In a robot's shoulder a reducer sits outside one leg of the arm, and the crank that it drives sits inside. This part passes through the leg and joins them. Distances are from the arm's middle plane. The crank has a 280 mm recess, 5 deep, whose floor is at 73 mm. The reducer's output face is at 170, with a 140 mm spigot 5 high. Twelve M16 screws run from the reducer into the crank, in three groups 120° apart: one at 88 mm radius and three at 120, 13° apart. A 12 mm dowel at 120 mm radius clocks each joint; seen from the reducer, it lies 30° anticlockwise from the middle of a group. A ball bearing, 280 x 350 x 33, lies from 127 to 160 round this part and steadies it in the leg. Peak torque is 17.5 kN m, in both directions. 400 a year.

Torque passes by friction at both end faces, so they must be flat, square and well clamped. At 120 kN a screw, a mean radius of 112 mm and friction of 0.15, the twelve hold 24 kN m against 17.5. C45 is strong enough for that. But blackening leaves the faces oily, and at a friction of 0.10 the screws would hold only 16 kN m, and the joints could slip: both end faces and the faces that they meet must be degreased before assembly.

It is turned from a ring of hollow bar, 97 mm long, drilled and reamed in a jig, ground where it fits, and blackened. The 140 mm bore runs right through and takes the spigot. The crank end is 279.8 mm, an easy fit in its recess. From 125 to 160 the outside grows to 280.02 for the bearing's inner ring, which comes on over the smaller end and stops against a 294 mm collar. The screw holes are 17.5 mm; about 11 mm of metal is left outside them and 9 inside. Each face has its own dowel hole, 16 deep.

CAD program (OpenSCAD, mm):

```openscad
// Crank sleeve.

$fn = 96;

SEAT = 0.02;
WIDE_SLIP = 0.2;
CLEAR = 17.5;  // for M16
DOWEL = 12;
DOWEL_DEPTH = 16;

// shoulder gear
PILLARS = [60, 180, 300];
SPIGOT = 140;
BOLTS = [[88, 0], [120, -13], [120, 0], [120, 13]];  // radius, turn from the pillar
DOWEL_AT = [120, 90];  // radius, angle

START = 73;
OUTPUT_Y = 170;
EDGE = 0.8;

// steps of the outside: d, up to z
SLIP_D = 280 - WIDE_SLIP;
SLIP_Z = 125;
SEAT_D = 280 + SEAT;
SEAT_Z = 160;
RIM_D = 294;

eps = 0.01;

// The turned sleeve, with its edges chamfered.
module sleeve() {
    rotate_extrude($fn = 360)
        polygon([
            // outside
            [SLIP_D / 2 - EDGE, START],
            [SLIP_D / 2, START + EDGE],
            [SLIP_D / 2, SLIP_Z],
            [SEAT_D / 2, SLIP_Z + EDGE],
            [SEAT_D / 2, SEAT_Z],
            [RIM_D / 2 - EDGE, SEAT_Z],
            [RIM_D / 2, SEAT_Z + EDGE],
            [RIM_D / 2, OUTPUT_Y - EDGE],
            [RIM_D / 2 - EDGE, OUTPUT_Y],
            // bore
            [SPIGOT / 2 + EDGE, OUTPUT_Y],
            [SPIGOT / 2, OUTPUT_Y - EDGE],
            [SPIGOT / 2, START + EDGE],
            [SPIGOT / 2 + EDGE, START]
        ]);
}

module output_bolts() {
    for (pillar = PILLARS, bolt = BOLTS)
        rotate(pillar + bolt[1])
            translate([bolt[0], 0, START - 1])
                cylinder(d = CLEAR, h = OUTPUT_Y - START + 2);
}

// A reamed blind hole, down from z = 0, with the drill's point.
module dowel_hole() {
    point = (DOWEL - 0.3) / 2 * tan(31);
    rotate_extrude()
        polygon([
            [0, eps],
            [0, -DOWEL_DEPTH - point],
            [DOWEL / 2, -DOWEL_DEPTH],
            [DOWEL / 2, eps]
        ]);
}

difference() {
    sleeve();
    output_bolts();
    rotate(DOWEL_AT[1]) {
        translate([DOWEL_AT[0], 0, OUTPUT_Y])
            dowel_hole();
        translate([DOWEL_AT[0], 0, START])
            mirror([0, 0, 1])
                dowel_hole();
    }
}
```
